- Encloses a static eliminator bar and separates its ±7 kV resistor strip from its earthed control board.
- Datum: x back from the nose, y from the bar's middle, z from mid-thickness.
- Two end caps, 550 mm apart, have a round-ended 52 × 23 mm section. Their holes for 2.2 mm tapping screws lie at x, z = 18.6, ±8.1 and 47.6, 0. Each cap has a sleeve that reaches 8 mm into the housing, 17 mm wide at x = 13.5, and a swinging clamp plate that reaches 0.8 mm in, from x = 22 back.
- The air rails end at x = 13.5. Behind them are a 13.6 mm neck, hooks 16 mm across from x = 15.1, and a resin trough up to x = 19.7.
- Control board: 1.6 mm thick, x = 21.8 to 47.2, underside at z = −6.4.
- A lead at y = −219.5 and an earth tab at −265 join rails and board before both slide in.
- Reached from +z: cable jack at x, y = 30.6, 260; rate switch at 32.5, 118.5; lamps at x = 26.7, y = 38 to 67.
- 0 to 40 °C, at most 200 g, 3,000 a year.

Nearly everything inside slides in from one end, so a constant section does most of the work. I extrude it, saw it to 550 mm and mill the openings.

ABS V0 insulates and is light. The section is about 220 mm², or 121 cm³ over the length; in aluminium that would weigh 121 × 2.7 = 0.33 kg, over the limit.

- The walls are mostly 1.8 mm. A 1.5 mm partition at x = 20 stands between trough and board.
- Two 1.3 mm lips leave a 14 mm opening, so each hook has 1 mm of hold and 0.3 mm of play.
- Ribs form 1.9 mm slots for the 1.6 mm board.
- The screw ports are open on one side, so the die needs no thin free-standing pin for their 1.7 mm bores.
- A notch runs 72 mm into the partition from the −y end, so the lead and earth tab can slide in already connected.
- The jack window has 1.3 mm corner radii, which a milling cutter can reach.

CAD program (build123d, mm):

```python
"""Housing."""

from build123d import *

DEPTH, THICK, SEAM = 52, 23, 13.5
NOSE = THICK / 2
HOUSING_L, WALL = 550, 1.8
CHANNEL_X, CHANNEL_W, CHANNEL_DEEP = 38, 4.5, 0.5
GROOVE_W, GROOVE_DEEP = 6, 1.5
ROOM = NOSE - WALL
WEB_X, WEB_T, RIB = 20, 1.5, 1.2  # partition between high and low voltage
LIP_T, LIP_Z = 1.3, 7  # lips that the rails slide onto
RELIEF_L, RELIEF_W, RELIEF_R = 11.5, 17.4, 3.2  # the lips are cut back for the caps' sleeves
SCREW_PORTS, PILOT_D = [(18.6, 8.1), (18.6, -8.1), (47.6, 0)], 1.7
NOTCHES, NOTCH_W = [(-1, 72), (1, 8)], 10.4  # end, length: room for lead, earth tab and clamp plates
JACK_AT, WINDOW, WINDOW_R = (30.6, 260), (14, 16.5), 1.3  # round corners
SWITCH_AT, SWITCH_HOLE = (32.5, 118.5), 10
PANEL_Y = 125
PANEL_STEPS = [(31.6, 17, 57, 0.5), (32.4, 14, 52, 0.8)]  # x, width, length, depth
LAMP_AT, LAMP_L, LAMP_W, LAMP_DEEP = (25.3, 52.5), 33, 6.5, 0.5
SLIT_X, SLIT_L, SLIT_W = 26.7, 29, 3
BOARD_T = 1.6
BOARD_Z = -6.4
BOARD_X = 34.5
BOARD_W = 25.4
BOARD_TOP = BOARD_Z + BOARD_T
FROM_X = (Align.MIN, Align.CENTER)


def bar_section(inset=0):
    with BuildSketch() as section:
        with Locations((DEPTH / 2, 0)):
            SlotOverall(DEPTH - 2 * inset, THICK - 2 * inset)
        with Locations((CHANNEL_X, NOSE), (CHANNEL_X, -NOSE)):
            Rectangle(CHANNEL_W + 2 * inset, 2 * (CHANNEL_DEEP + inset), mode=Mode.SUBTRACT)
        with Locations((DEPTH, 0)):
            RectangleRounded(2 * (GROOVE_DEEP + inset), GROOVE_W + 2 * inset, 0.5, mode=Mode.SUBTRACT)
    return section.sketch


def housing_section():
    with BuildSketch() as rooms:
        with Locations((DEPTH / 2, 0)):
            SlotOverall(DEPTH - 2 * WALL, 2 * ROOM)
        with Locations((SEAM + LIP_T, 0)):
            Rectangle(DEPTH - GROOVE_DEEP - WALL - SEAM - LIP_T, THICK, align=FROM_X, mode=Mode.INTERSECT)
        with Locations((SEAM, 0)):
            Rectangle(2 * LIP_T, 2 * LIP_Z)
        with Locations((WEB_X, 0)):
            Rectangle(WEB_T, THICK, align=FROM_X, mode=Mode.SUBTRACT)
        for z in (BOARD_Z - RIB / 2, BOARD_TOP + 0.3 + RIB / 2):  # guide slots for the board
            with Locations((WEB_X + WEB_T, z)):
                Rectangle(1.4, RIB, align=FROM_X, mode=Mode.SUBTRACT)
            with Locations((BOARD_X + BOARD_W / 2 - 1.2, z)):
                Rectangle(4, RIB, align=FROM_X, mode=Mode.SUBTRACT)
        with Locations((WEB_X, ROOM), (WEB_X, -ROOM)):  # the corners behind the screw ports are solid
            Rectangle(1, 1, mode=Mode.SUBTRACT)
        for port, opening in zip(SCREW_PORTS, (225, 135, 180)):
            with Locations(Location(port, opening)):
                Circle(PILOT_D / 2 + RIB, mode=Mode.SUBTRACT)
                Circle(PILOT_D / 2)
                Rectangle(2.2, PILOT_D / 2, align=FROM_X)
    with BuildSketch() as section:
        add(bar_section())
        Rectangle(2 * SEAM, 2 * THICK, mode=Mode.SUBTRACT)
        add(rooms.sketch, mode=Mode.SUBTRACT)
    return section.sketch


top = Plane.XY.offset(NOSE)
with BuildPart() as housing:
    with BuildSketch(Plane.XZ):
        add(housing_section())
    extrude(amount=HOUSING_L / 2, both=True)
    for x, width, length, depth in PANEL_STEPS:
        with BuildSketch(top), Locations((x, PANEL_Y)):
            RectangleRounded(width, length, WINDOW_R)
        extrude(amount=-depth, mode=Mode.SUBTRACT)
    with BuildSketch(top), Locations(LAMP_AT):
        SlotOverall(LAMP_L, LAMP_W, rotation=90)
    extrude(amount=-LAMP_DEEP, mode=Mode.SUBTRACT)
    with BuildSketch(top):
        with Locations(JACK_AT):
            RectangleRounded(*WINDOW, WINDOW_R)
        with Locations(SWITCH_AT):
            Circle(SWITCH_HOLE / 2)
        with Locations((SLIT_X, LAMP_AT[1])):
            SlotOverall(SLIT_L, SLIT_W, rotation=90)
    extrude(amount=-WALL, mode=Mode.SUBTRACT)
    with BuildSketch(Plane.YZ.offset(WEB_X)):
        for side, length in NOTCHES:
            with Locations((side * HOUSING_L / 2, 0)):
                SlotOverall(2 * length, NOTCH_W)
    extrude(amount=2 * WEB_T, mode=Mode.SUBTRACT)
    with BuildSketch(Plane.YZ.offset(SEAM)), GridLocations(HOUSING_L, 0, 2, 1):
        RectangleRounded(2 * RELIEF_L, RELIEF_W, RELIEF_R)
    extrude(amount=LIP_T, mode=Mode.SUBTRACT)

result = housing.part
```
